Please design a short support that holds up one end of a battery runner in a tracked robot. It stands on the flat top of a steel chassis rail, 40 mm wide, and the runner's underside is 99 mm above that. The runner is a steel angle with a flat leg 20 mm wide, which ends over the rail. Each support takes up to 90 N downward when the robot drops off a kerb, and perhaps 100 N along the runner when someone shoves the battery in. The battery passes above, so nothing may rise past the runner's underside. It gets wet and muddy. The need is 40 a year.

The downward load is small; the shove at the top decides the section. 100 N × 99 mm is 9.9 N m at the foot. A flat bar would be weak one way, so I use a 20 × 20 × 3 mm angle, which is stiff both ways. With a modulus of about 290 mm³ it sees some 34 MPa, and less than 60 with the uneven bending of an angle. S235 yields at 235.

Its 20 mm legs match the runner's flat leg, so the whole top edge bears under it, and on the 40 mm rail there is room for a weld round the foot. An open section needs no vent and holds no water.

It is sawn square at both ends to 99 mm. There are no holes, since it is welded at top and bottom and coated with the chassis.

The model, in FreeCAD:

```python
"""Runner post."""

import FreeCAD as App
import Part
from FreeCAD import Vector

TUBE = 40
CHASSIS_Z = 144
CHASSIS_TOP = CHASSIS_Z + TUBE
RUNNER = 20
RUNNER_T = 3
BATTERY_Z = 286
RUNNER_Z = BATTERY_Z - RUNNER_T

length = RUNNER_Z - CHASSIS_TOP

points = [(0, 0), (RUNNER, 0), (RUNNER, RUNNER_T), (RUNNER_T, RUNNER_T), (RUNNER_T, RUNNER), (0, RUNNER)]
outline = Part.makePolygon([Vector(x, y, 0) for x, y in [*points, points[0]]])
bar = Part.Face(outline).extrude(Vector(0, 0, length))

result = bar
Part.show(result)
```
